Four of these line up some 150 thin layers between two steel end plates, during stacking and afterwards. Please design one; we need 80 a year.

Datum is the rear plate's inner face. The rear plate is 10 mm thick and may have any hole up to 8.5 mm; your part may not stick out behind it, where the plate rests on blocks. The layers have 8.5 mm holes, the two outermost, of rubber, 7.4 mm; once clamped, they fill 305.4 mm. Then comes the front plate, 10 mm thick, with an 8.5 mm hole. It moves out by up to 1 mm when warm, and the bar must not stick out of it either.

While being stacked, upright on the rear plate, the loose pack is about 80 mm taller, and its top layers still need guiding.

Many of the layers are bare metal at different voltages, 110 V from first to last. The bar sees 60 °C and traces of potassium hydroxide.

The bar touches metal at up to 110 V difference, so it must insulate. Acetal does, turns well and slides easily; 80 a year are turned from 8 mm rod. In 8.5 mm holes it lets a layer stray by 0.25 mm each way.

At the rear it ends in an M8 thread, 7 mm long, behind a relief of 6.2 mm diameter and 2.5 mm length. It screws in up to its shoulder, and the tail of 9.5 mm stays inside the 10 mm plate.

From the shoulder it is 310 mm long, so it enters the front plate by 4.6 mm. That leaves 5.4 mm ahead of it. Over 40 K the acetal grows by about 310 x 0.00011 x 40 = 1.4 mm, which fits, and the plate's 1 mm of travel doesn't pull it off the bar.

A bar long enough for the loose pack would stick out afterwards. So the front end is tapped M4, 9 mm deep, for a guide pin that the fitter unscrews after clamping.

The model, in FreeCAD:

```python
"""Alignment bar. Lines up the layers and their manifolds. It is screwed into the rear plate up to its shoulder at z = 0."""

import FreeCAD as App
import Part
from FreeCAD import Vector

LEAD_IN = 0.5  # on ends that enter a hole
BAR_D = 8
BAR_SEAT = 5  # its depth in the front plate, where it is free to grow
BAR_THREAD_L = 7
BAR_RELIEF_D = 6.2
BAR_RELIEF_L = 2.5
BAR_CHAMFER = 0.9
GUIDE_D, GUIDE_PITCH, GUIDE_THREAD_L, GUIDE_DRILL_L = 4, 0.7, 9, 12
CELLS = 50
BIPOLAR_T, FRAME_T = 0.6, 2.5
TERMINAL_T, LINER_T = 10, 3
CELL_PITCH = 2 * FRAME_T + BIPOLAR_T
PACK_FRONT = LINER_T + TERMINAL_T
PACK_REAR = PACK_FRONT + CELLS * CELL_PITCH - BIPOLAR_T
PLATE_GAP = PACK_REAR + TERMINAL_T + LINER_T
BAR_L, BAR_TAIL = round(PLATE_GAP + BAR_SEAT), BAR_RELIEF_L + BAR_THREAD_L  # before and behind its shoulder

thread = Part.makeCylinder(BAR_D / 2, BAR_THREAD_L, Vector(0, 0, -BAR_TAIL))  # M8
thread = thread.makeChamfer(BAR_CHAMFER, [min(thread.Edges, key=lambda e: e.CenterOfMass.z)])
relief = Part.makeCylinder(BAR_RELIEF_D / 2, BAR_RELIEF_L, Vector(0, 0, -BAR_RELIEF_L))
bar = Part.makeCylinder(BAR_D / 2, BAR_L)
bar = bar.makeChamfer(LEAD_IN, [max(bar.Edges, key=lambda e: e.CenterOfMass.z)])
bar = bar.multiFuse([relief, thread]).removeSplitter()

guide_drill = Part.makeCylinder((GUIDE_D - GUIDE_PITCH) / 2, GUIDE_DRILL_L, Vector(0, 0, BAR_L - GUIDE_DRILL_L))
guide_thread = Part.makeCylinder(GUIDE_D / 2, GUIDE_THREAD_L, Vector(0, 0, BAR_L - GUIDE_THREAD_L))  # M4
bar = bar.cut(guide_drill).cut(guide_thread)

result = bar
Part.show(result)
```
